The front of an outrunner's rotor takes the propeller, 140 N and 5.4 N m in either direction up to 8,060 rpm, and must draw air through the motor. Forward of its seam with an 83 mm steel can of 78 mm bore, the propeller seats at 13.7 mm, with four M4 on a 23 mm or four M3 on a 20 mm circle, round a 12 mm shaft with a 14 mm head, 2 mm thick; fixed windings reach 4.6 mm forward within 35.5 mm radius. Behind the seam, a bearing's shim waits at 4.8 mm, four M2 screws come through the can at 2.4 mm, and 22 magnets of alternating polarity, 8.5 mm wide on a 73 mm inner diameter, begin at 5.5 mm and need even spacing; 1,200 a year.

The lips that space the magnets stand between opposite poles, where steel would short their flux. Aluminium 6061 avoids that and is light. Each lip is 6 mm long, with 8.6 mm gaps for the magnets.

The can is shrunk on a 78.05 mm spigot, 5.5 mm long. Thrust goes from the 33 mm boss straight to the shaft's head in its recess, so the ceiling outside the boss can be thin. The two screw patterns are turned 32° apart, which leaves 2.6 mm between holes.

Air leaves by twelve vents of 15 × 6.5 mm. Between them and the hub, twelve radial blades, 2 mm thick and 2.4 mm deep, act as a fan; being straight, they work both ways. They end 6 mm forward of the seam, 1.4 mm clear of the windings.

It is turned on both sides while whole, with hub bore and propeller seat cut in one chucking so that the propeller runs true. Blades, lips, holes and vents are milled afterwards.

The part in FreeCAD (millimetres):

```python
"""Rotor cap."""

import math
import FreeCAD as App
import Part
from FreeCAD import Vector

BODY_D = 83
LEAD_IN = 0.5  # length of the spigot's taper, and chamfer of the lips' tips
EDGE = 0.3  # broken edges
SLOT_EDGE = 0.2  # chamfer round the vents
CROSS_T = 5
BASE_H = 18
COLUMN_H = 44
SHIM_T = 0.2
RUNNING_GAP = 0.5
CAN_L = 30.5
CAN_SCREWS, CAN_SCREW_ANGLE, CAN_SCREW_DROP = 4, 75, 2.4
CAN_SCREW_M = 2
POLES = 22
MAGNET_BORE = 73
CAP_BAND = 1.2
CAP_RIM_D, CAP_RIM_Z = 77.4, 9
CAP_TOP_D, CAP_TOP_Z, CAP_RISE = 76, 9.5, 0.5
BOSS_D, BOSS_Z, BOSS_FILLET = 33, 13.7, 1.5
VENTS, VENT_L, VENT_H, VENT_Z = 12, 15, 6.5, 5.1
ADAPTER_HOLES = [(4, 23, 58), (3, 20, 0)]  # propeller adapter: thread, circle and angle of four holes each
SPIGOT_D, SPIGOT_L, CAP_BORE = 78.05, 5.5, 73  # the can is shrunk on
LIP_D, LIP_H, NOTCH_W = 77.9, 6, 8.6  # lips that lead the can on and space the magnets
BLADE_T, BLADE_Z, CEILING_Z, BLADE_ROOT_D, BLADE_CORNER = 2, 6, 8.4, 32, 2.2
NOSE_D, HUB_BORE = 16, 12
HEAD_T, HEAD_SUNK, HEAD_RECESS_D = 2, 0.2, 14.2  # the head lies below the propeller seat
BASE_Z = CROSS_T
CAN_Z = BASE_Z + BASE_H + RUNNING_GAP
CAP_Z = CAN_Z + CAN_L
NOSE_L = CAP_Z - (BASE_Z + COLUMN_H + SHIM_T)
RECESS_Z = BOSS_Z - HEAD_SUNK - HEAD_T
ORIGIN, UP = Vector(0, 0, 0), Vector(0, 0, 1)


def polar(radius, angle, z=0):
    return Vector(radius * math.cos(math.radians(angle)), radius * math.sin(math.radians(angle)), z)


def around(count, first=0):
    return [first + 360 * k / count for k in range(count)]


def copies(shape, count):
    """So many copies of a shape, evenly round the axis."""
    return [shape.rotated(ORIGIN, UP, angle) for angle in around(count)]


def slot_mouths(part, z, height):
    """The outer edges of the slots in a tapered rim."""
    cones = [f for f in part.Faces if isinstance(f.Surface, Part.Cone) and abs(f.CenterOfMass.z - z) < height / 2]
    rim = max(cones, key=lambda f: f.Area)
    return [e for e in rim.Edges if not isinstance(e.Curve, Part.Line) and abs(e.CenterOfMass.z - z) < height / 2 + 0.01]


def sector(count, rib, inner_d, outer_d, radius, z, height):
    """The room between two of so many radial ribs, about the x axis."""
    inner, outer = inner_d / 2, outer_d / 2
    a = 180 / count - math.degrees(math.asin(rib / 2 / inner))
    b = 180 / count - math.degrees(math.asin(rib / 2 / outer))
    outline = Part.Wire([
        Part.LineSegment(polar(inner, -a, z), polar(outer, -b, z)).toShape(),
        Part.Arc(polar(outer, -b, z), polar(outer, 0, z), polar(outer, b, z)).toShape(),
        Part.LineSegment(polar(outer, b, z), polar(inner, a, z)).toShape(),
        Part.Arc(polar(inner, a, z), polar(inner, 0, z), polar(inner, -a, z)).toShape(),
    ])
    room = Part.Face(outline).extrude(Vector(0, 0, height))
    return room.makeFillet(radius, [e for e in room.Edges if e.BoundBox.ZLength > height / 2])


def slot(length, height, x, z, depth):
    """A level slot that runs outward along the x axis."""
    h = height / 2
    y = length / 2 - h
    outline = Part.Wire([
        Part.LineSegment(Vector(x, -y, z - h), Vector(x, y, z - h)).toShape(),
        Part.Arc(Vector(x, y, z - h), Vector(x, y + h, z), Vector(x, y, z + h)).toShape(),
        Part.LineSegment(Vector(x, y, z + h), Vector(x, -y, z + h)).toShape(),
        Part.Arc(Vector(x, -y, z + h), Vector(x, -y - h, z), Vector(x, -y, z - h)).toShape(),
    ])
    return Part.Face(outline).extrude(Vector(depth, 0, 0))


r, spigot, boss, recess, hub, tips = BODY_D / 2, SPIGOT_D / 2, BOSS_D / 2, HEAD_RECESS_D / 2, HUB_BORE / 2, -SPIGOT_L - LIP_H
fine = EDGE / 2

# fillet between the sloping top and the boss
slope = math.atan2(CAP_RISE, CAP_TOP_D / 2 - boss)
fillet_x = boss + BOSS_FILLET
fillet_z = CAP_TOP_Z + CAP_RISE - BOSS_FILLET * math.tan(slope) + BOSS_FILLET / math.cos(slope)
middle = (math.pi / 2 - slope) / 2
foot = Vector(fillet_x - BOSS_FILLET * math.sin(slope), 0, fillet_z - BOSS_FILLET * math.cos(slope))
bend = Vector(fillet_x - BOSS_FILLET * math.cos(middle), 0, fillet_z - BOSS_FILLET * math.sin(middle))
head = Vector(boss, 0, fillet_z)

points = [
    (boss, BOSS_Z - fine), (boss - fine, BOSS_Z),
    (recess + fine, BOSS_Z), (recess, BOSS_Z - fine), (recess, RECESS_Z),
    (hub + EDGE, RECESS_Z), (hub, RECESS_Z - EDGE),
    (hub, EDGE - NOSE_L), (hub + EDGE, -NOSE_L),
    (NOSE_D / 2, -NOSE_L), (NOSE_D / 2, BLADE_Z), (CAP_BORE / 2, BLADE_Z), (CAP_BORE / 2, tips),
    (LIP_D / 2 - LEAD_IN, tips), (LIP_D / 2, tips + LEAD_IN),
    (LIP_D / 2, -SPIGOT_L), (spigot, LEAD_IN - SPIGOT_L), (spigot, 0),
    (r - fine, 0), (r, fine), (r, CAP_BAND), (CAP_RIM_D / 2, CAP_RIM_Z), (CAP_TOP_D / 2, CAP_TOP_Z),
]
outline = Part.makePolygon([head] + [Vector(x, 0, z) for x, z in points] + [foot])
section = Part.Face(Part.Wire(outline.Edges + [Part.Arc(foot, bend, head).toShape()]))
cap = section.revolve(ORIGIN, UP, 360)
cap = cap.rotated(ORIGIN, UP, 180 / VENTS)  # keeps the seam clear of the vents

pocket = sector(VENTS, BLADE_T, BLADE_ROOT_D, CAP_BORE, BLADE_CORNER, BLADE_Z, CEILING_Z - BLADE_Z)
cap = cap.cut(copies(pocket, VENTS))

vent = slot(VENT_L, VENT_H, CAP_BORE / 2 - 2, VENT_Z, 8)
cap = cap.cut(copies(vent, VENTS))
cap = cap.makeChamfer(SLOT_EDGE, slot_mouths(cap, VENT_Z, VENT_H))

notch = Part.makeBox(NOTCH_W, NOTCH_W, LIP_H, Vector(MAGNET_BORE / 2 - NOTCH_W / 2, -NOTCH_W / 2, tips))
cap = cap.cut(copies(notch, POLES))

holes = []
for thread, circle, first in ADAPTER_HOLES:
    for angle in around(4, first):
        holes.append(Part.makeCylinder(thread / 2, BOSS_Z, polar(circle / 2, angle)))
for angle in around(CAN_SCREWS, CAN_SCREW_ANGLE):
    holes.append(Part.makeCylinder(CAN_SCREW_M / 2, 4, polar(spigot, angle, -CAN_SCREW_DROP), polar(-1, angle)))
cap = cap.cut(holes)

result = cap
Part.show(result)
```
